- Holds a 90 g gearmotor, 25 mm in diameter, lying across a sealed, dry housing. The same part serves left and right: 60,000 a year.
- Datum: motor axis and gearbox face.
- Motor: centring boss 7 mm across and 2.5 high; two M3 threads on a level line, 8.5 either side of the axis.
- Housing: two screw posts, 18.5 either side of the axis, their tops 6.5 below it and 8.4 behind the face. Thread-forming screws of 2.9 mm are driven from above.
- Two housing ribs, 22.4 either side, stand 2.5 in front of the face, end 2.5 below the axis and can back the part.
- A magnet disc of 36 mm turns 2.9 in front of the face. It pulls the motor forward with about 21 N, always; the drive slips at 0.15 N m.

The steady 21 N decides the material: plain nylon would creep and let the magnet disc wander to the wall, so I take PA6 with 30 % glass, moulded.

A plate 2.4 mm thick lies on the gearbox face. That leaves 0.5 mm to the turning disc, so the motor screws are countersunk flush. The plate spans the two ribs, 44.8 mm apart. Bending at the middle is 21 x 44.8 / 4 = 235 N mm on 19.9 x 2.4 mm of section, about 12 MPa.

Two ears run back beside the motor, 2 mm clear of its can, and rest on the posts. Their screw slots are open at the end, which needs no side core and forgives some error along the axis. The part is symmetrical about the motor's upright plane, so one mould serves both sides.

The model, in CadQuery:

```python
"""Motor bracket. The origin is on the motor's axis, 54.4 behind the gearbox face; y is up, z runs forward."""

import math
import cadquery as cq

SIDES = (-1, 1)
CLEAR = 3.3
SUNK_HEAD = 6.72  # ISO 10642 M3

WHEEL_R = 50.5
AXLE = (127, WHEEL_R)
MODULE = 1.25
RING_TEETH = 64
PINION_TEETH = 16
MOTOR = (AXLE[0] - MODULE * (RING_TEETH - PINION_TEETH) / 2, AXLE[1])
MOTOR_FACE = 54.4
GEARMOTOR_HOLES = 8.5
BRACKET_EAR = (18.5, 46)
BRACKET_SEAT = 44


def slope(angle):
    return math.tan(math.radians(angle))


def slab(x0, x1, y0, y1, z0, z1, draft, grow):
    """A rectangle, grown all round, drawn from z0 to z1; it narrows on the way by the draft."""
    width, height = x1 - x0 + 2 * grow, y1 - y0 + 2 * grow
    narrowing = 2 * abs(z1 - z0) * slope(draft)
    return (
        cq.Workplane("XY", origin=((x0 + x1) / 2, (y0 + y1) / 2, z0))
        .rect(width, height)
        .workplane(offset=z1 - z0)
        .rect(width - narrowing, height - narrowing)
        .loft(ruled=True)
    )


seat = BRACKET_SEAT - MOTOR[1]
x, y = BRACKET_EAR
bracket = (
    cq.Workplane("XY", origin=(0, 0, MOTOR_FACE))
    .polyline([
        (-x - 4.6, seat - 0.1), (-14, seat - 0.1), (-8, -13.5), (8, -13.5), (14, seat - 0.1),
        (x + 4.6, seat - 0.1), (x + 4.6, seat + 4), (10, 13.5), (-10, 13.5), (-x - 4.6, seat + 4),
    ])
    .close()
    .extrude(2.4)
    .edges("|Z")
    .edges("<Y or >Y")
    .fillet(6)
)
for s in SIDES:
    bracket = bracket.union(slab(s * x - 4.5, s * x + 4.5, seat, seat + 2.4, MOTOR_FACE, y - 4, 0.55, 0.05))
for s in SIDES:
    bracket = bracket.cut(slab(s * x - CLEAR / 2, s * x + CLEAR / 2, seat - 1, seat + 3, y - 5, y + CLEAR / 2, 0.6, 0.08))

result = (
    bracket.faces(">Z")
    .workplane(origin=(0, 0, 0))
    .pushPoints([(0, 0)])
    .hole(7.15)
    .pushPoints([(s * GEARMOTOR_HOLES, 0) for s in SIDES])
    .cskHole(CLEAR, SUNK_HEAD, 90)
)
```
